Each suction cup of a glass gripper stands on a stem, four to a gripper and 1,600 a year. The stem is fixed in a 12.5 mm hole through a 10 mm aluminium frame, with an M12 lock nut 14.4 mm high behind it, and enters the cup's M8 thread, 9.5 mm deep. Between frame and cup at least 40 mm must stay free, so that a 6 mm hose can bend round to the cup's side port; the glass lies 36 mm beyond the cup's seat, and a hanging sheet pulls sideways with 39 N a cup.

A round piece with a thread at each end, 1,600 times a year, is work for a bar lathe, and 11SMnPb30 cuts fast with short chips.

A Ø21 collar bears on the frame and bridges the 12.5 mm hole. Below it, a 26 mm shank passes through the plate, and its M12 thread fills the whole lock nut. Above it, a Ø13 column puts the cup's seat 44 mm from the frame, so the hose has its room. The M8 end is 9 mm long and stops short of the cup's floor.

The weakest place is the Ø6.2 undercut at the M8 thread. Even without help from the clamped shoulder, 39 N × 36 mm = 1.4 N·m gives 60 MPa there.

Two flats, 17 mm across, are milled on the collar, to hold the stem while the nut or the cup is tightened.

The model, in CadQuery:

```python
"""Cup stem."""

import cadquery as cq

LEAD = 0.5  # lead-in chamfer of seats, spigots and shaft ends

STEM_LENGTH = 44
# (radius, z) points of the outside
STEM = [
    (0, -26),
    (6 - LEAD, -26),
    (6, -26 + LEAD),
    (6, -8 - LEAD),
    (6 - LEAD, -8),
    (4.7, -8),
    (4.7, -4),
    (6 - LEAD, -4),
    (6, -4 + LEAD),
    (6, 0),
    (10.5 - LEAD, 0),
    (10.5, LEAD),
    (10.5, 10 - LEAD),
    (10.5 - LEAD, 10),
    (6.5, 10),
    (6.5, STEM_LENGTH - LEAD),
    (6.5 - LEAD, STEM_LENGTH),
    (3.1, STEM_LENGTH),
    (3.1, STEM_LENGTH + 2.5),
    (4 - LEAD, STEM_LENGTH + 2.5),
    (4, STEM_LENGTH + 2.5 + LEAD),
    (4, STEM_LENGTH + 9 - LEAD),
    (4 - LEAD, STEM_LENGTH + 9),
    (0, STEM_LENGTH + 9),
]
STEM_FLATS = (17, 3, 8)


def spanner_flats(across, start, length):
    return (
        cq.Workplane("XY", origin=(0, 0, start))
        .pushPoints([(s * (across / 2 + 10), 0) for s in (1, -1)])
        .rect(20, 60)
        .extrude(length)
    )


stem = cq.Workplane("XZ").polyline(STEM).close().revolve(360, (0, 0), (0, 1))

result = stem.cut(spanner_flats(*STEM_FLATS))
```
